This part joins a robot arm's foot to the deck that it stands on. One per robot, ten a year, outdoors.

Datum: the arm's vertical axis at the deck's surface.
- Deck: M5 threads on a 150 mm circle, at 20°, 90°, 160°, 200° and 340° from the x axis. Its rear edge runs 61 mm behind the axis, about 3° off x, so there is nothing to screw to at 270°.
- Foot: two upright plates, 54 mm long in x and 7.94 mm thick, centred at y = ±31. Each has two M4 threads in its lower end, at x = ±12, 12 mm deep.
- A clip for the arm's leads needs an M3 thread at (66, 2).

The stretched, loaded arm tips the foot with 37 N·m in any direction. The foot is screwed on before the arm goes onto the deck, and this part must lie flat there.

The worst tipping is over the deck's rear edge, where the part hangs free. The five M5 screws share it by their distance from that edge, and the furthest sees only about 140 N. The foot's screws work harder. When the arm tips along x, each far M4 takes some 410 N, still little.

So a plain disc will do: 170 mm across, which leaves 10 mm of metal outside the screw circle, and 9.53 mm thick. It is laser-cut from 6061-T6 plate, drilled in a jig and anodised.

The four M4 screws come from below and are countersunk, because the disc has to lie flat on the deck. With 20 mm screws they reach 10.5 mm into the foot's threads. The five M5 holes are countersunk from above. The clip's M3 thread goes right through.

The part in build123d (millimetres):

```python
"""Arm base."""

from collections import namedtuple
from math import cos, radians, sin
from build123d import *

Z = Vector(0, 0, 1)
STANDING = (Align.CENTER, Align.CENTER, Align.MIN)
THICK = 7.94
HEAVY = 9.53
PITCH = {2: 0.4, 2.5: 0.45, 3: 0.5, 4: 0.7, 5: 0.8, 6: 1, 8: 1.25}
CLEAR = {2: 2.4, 2.5: 2.9, 3: 3.4, 4: 4.5, 5: 5.5, 6: 6.6, 8: 9}
SUNK_HEAD = 2.24  # ISO 10642, times the thread
Servo = namedtuple("Servo", "side corner horn_d pcd race gear_d gear_length room post column first_row link_m link_pcd dowel dowel_pcd ring_pin ratio")
LARGE = Servo(54, 5, 46, 38, (25, 41, 8), 42, 24, 49, 21, 20, 24, 4, 16, 4, 18, (5, 12), 502)
ARM_BASE_D = 170
ARM_BASE_PCD = 150
ARM_BASE_ANGLES = (20, 90, 160, 200, 340)
CHEEK_FEET = (-12, 12)
BASE_CLIP_AT = (66, 2)
Bore = namedtuple("Bore", "kind at out d depth more")


def frame(at, z, x=None):
    return Plane(origin=at, z_dir=z, x_dir=x).location


def grid(xs, ys, z=0):
    return [(x, y, z) for x in xs for y in ys]


def pair(v):
    return (-v, v)


def ring(pcd, count, z=0, start=0):
    return [(pcd / 2 * cos(radians(a)), pcd / 2 * sin(radians(a)), z) for a in (start + 360 * k / count for k in range(count))]


def tapped_through(m, points, depth, out=Z, pitch=None):
    return [Bore("tap through", Vector(p), out, m, depth, pitch or PITCH[m]) for p in points]


def sunk(m, points, depth, out=Z):
    return [Bore("sink", Vector(p), out, CLEAR[m], depth, round(SUNK_HEAD * m + 0.05, 1)) for p in points]


def drill(holes):
    """Cuts these holes in the piece being built."""
    tools = []
    for h in holes:
        r = h.d / 2
        side = [(r, 0), (r, h.depth), (0, h.depth)]
        if h.kind == "tap":
            core, end = (h.d - h.more) / 2, h.depth + 2 * h.more
            side = [(r, 0), (r, h.depth), (core, h.depth), (core, end), (0, end + 0.6 * core)]
        elif h.kind == "dowel":
            core, end = h.more / 2, h.depth + 0.5
            side = [(r, 0), (r, h.depth), (core, h.depth), (core, end), (0, end + 0.6 * core)]
        elif h.kind == "sink":
            side = [(h.more / 2, 0), (r, h.more / 2 - r), *side[1:]]
        elif h.kind == "seat":
            side = [(h.more[0] / 2, 0), (h.more[0] / 2, h.more[1]), (r, h.more[1]), *side[1:]]
        section = Face(Wire.make_polygon([(u, 0, -w) for u, w in [(0, 0), *side]]))
        tools.append(frame(h.at, h.out) * Solid.revolve(section, 360, Axis.Z))
    with Locations(Pos()):
        add(tools, mode=Mode.SUBTRACT)


ARM_BASE_BOLTS = sunk(5, [ring(ARM_BASE_PCD, 1, HEAVY, a)[0] for a in ARM_BASE_ANGLES], HEAVY)
CHEEK_Y = LARGE.side / 2 + THICK / 2
ARM_BASE_SCREWS = sunk(4, grid(CHEEK_FEET, pair(CHEEK_Y)), HEAVY, -Z)
ARM_BASE_HOLES = ARM_BASE_BOLTS + ARM_BASE_SCREWS + tapped_through(3, [(*BASE_CLIP_AT, HEAVY)], HEAVY)

with BuildPart() as base:
    Cylinder(ARM_BASE_D / 2, HEAVY, align=STANDING)
    drill(ARM_BASE_HOLES)

result = base.part
```
